- Front plate of a guided air cylinder: it ties three parallel rods together and carries the customer's tool.
- Datum: centre of the plate. A 9.95 mm piston rod meets its back there, held by an M5 screw with a head 8.5 × 5 mm. It must be free to find its own line before tightening.
- A 12 mm guide rod at 27 mm to each side, held by an M8 bolt with a head 11.5 × 4 mm, which bears out to 10.7 mm, tightened to 12 N m. The rods must settle to the pitch of their bushes, yet stand parallel.
- Tools: four M5 on 70 × 18 mm and two 3 mm dowels, 28 mm apart, on a front face with nothing standing out.
- Load: 35 N sideways, 314 N push.
- Must stay within the 83 × 36 mm housing behind it.
- Indoors; 20,000 a year.

The M8 bolts decide the material. At 12 N m each pulls about 7.5 kN on 30 mm² under its head, which is 250 MPa: C45 takes that, but common aluminium bar yields at about that stress. I mill the plate from cold-drawn flat bar, whose faces stay as drawn, and nickel plate it.

It is 81 × 30 × 8 mm. The guide bolts sink into 4.3 mm counterbores, and the rods enter 2 mm recesses from behind, which leaves a 1.7 mm web clamped between head and rod. The recesses are 12.2 mm wide, so each rod can float 0.1 mm every way until it is bolted.

The piston rod gets a shallow 11 mm spot face, cut in the same set-up as the recesses, so that all three rods stand parallel. Its screw hole is 5.5 mm, for play.

One dowel hole is round and the other a 3.5 mm slot, so a small error in the tool's pitch doesn't matter.

The model, in CadQuery:

```python
"""End plate. The tool face lies on z = 0, the rods come from below."""

import cadquery as cq

GUIDE_X = 27
GUIDE = 12
M5 = (5, 0.8, 4.2)
BREAK = 0.3
DOWEL, DOWEL_X, DOWEL_DEPTH, DOWEL_DRILL, DOWEL_DRILL_DEPTH, DOWEL_SLOT = 3, 14, 6, 2.8, 6.5, 3.5  # for ISO 2338 pins
END_DOWELS = [(side * DOWEL_X, 0) for side in (-1, 1)]
GUIDES = [(side * GUIDE_X, 0) for side in (-1, 1)]
PLATE_W = 81
PLATE_H = 30
PLATE_T = 8
PLATE_EDGE = 0.5
TOOL_X, TOOL_Z, MOUTH = 35, 9, 0.2
PLATE_DOWEL = DOWEL + 0.01  # the nickel closes it to 3 H7
GUIDE_CBORE, GUIDE_CBORE_DEPTH, CENTRE_CBORE, CENTRE_CBORE_DEPTH = 12.5, 4.3, 9.5, 5.2
GUIDE_BOLT_HOLE, CENTRE_BOLT_HOLE = 8.7, 5.5
ROD_RECESS_D, ROD_RECESS = GUIDE + 0.2, 2  # each guide rod floats 0.1 every way until it is bolted, and so takes its bush's line
ROD_SPOT_D, ROD_SPOT = 11, 0.2  # the piston rod's seat, cut with the recesses, so that the three rods stand parallel
TOOL_HOLES = [(sx * TOOL_X, sz * TOOL_Z) for sx, sz in ((-1, -1), (1, -1), (1, 1), (-1, 1))]

plate = (
    cq.Workplane("XY")
    .rect(PLATE_W, PLATE_H)
    .extrude(-PLATE_T)
    .edges("|Z")
    .chamfer(PLATE_EDGE)
    .faces(">Z or <Z")
    .edges()
    .chamfer(PLATE_EDGE)
)

# tool face
plate = (
    plate.faces(">Z")
    .workplane(origin=(0, 0, 0))
    .pushPoints(TOOL_HOLES)
    .hole(M5[0])
    .pushPoints(GUIDES)
    .cboreHole(GUIDE_BOLT_HOLE, GUIDE_CBORE, GUIDE_CBORE_DEPTH)
    .pushPoints([(0, 0)])
    .cboreHole(CENTRE_BOLT_HOLE, CENTRE_CBORE, CENTRE_CBORE_DEPTH)
    .pushPoints([END_DOWELS[1]])
    .hole(PLATE_DOWEL, DOWEL_DEPTH)
    .pushPoints([END_DOWELS[1]])
    .hole(DOWEL_DRILL, DOWEL_DRILL_DEPTH)
    .pushPoints([END_DOWELS[0]])
    .slot2D(DOWEL_SLOT, PLATE_DOWEL)
    .cutBlind(-DOWEL_DEPTH)
)

# the mouths of all its holes, inside the plate's outline
inside = cq.selectors.BoxSelector(
    (-PLATE_W / 2 + 1.5, -PLATE_H / 2 + 1, -0.1), (PLATE_W / 2 - 1.5, PLATE_H / 2 - 1, 0.1)
)
plate = plate.faces(">Z").edges(inside).chamfer(MOUTH)

# rod face
plate = (
    plate.faces("<Z")
    .workplane(origin=(0, 0, -PLATE_T))
    .pushPoints(GUIDES)
    .hole(ROD_RECESS_D, ROD_RECESS)
    .pushPoints([(0, 0)])
    .hole(ROD_SPOT_D, ROD_SPOT)
)
plate = plate.faces("<Z").edges("%CIRCLE").edges(cq.selectors.RadiusNthSelector(-1)).chamfer(BREAK)
plate = plate.faces("<Z").edges("%CIRCLE").edges(cq.selectors.RadiusNthSelector(0)).chamfer(MOUTH)

result = plate
```
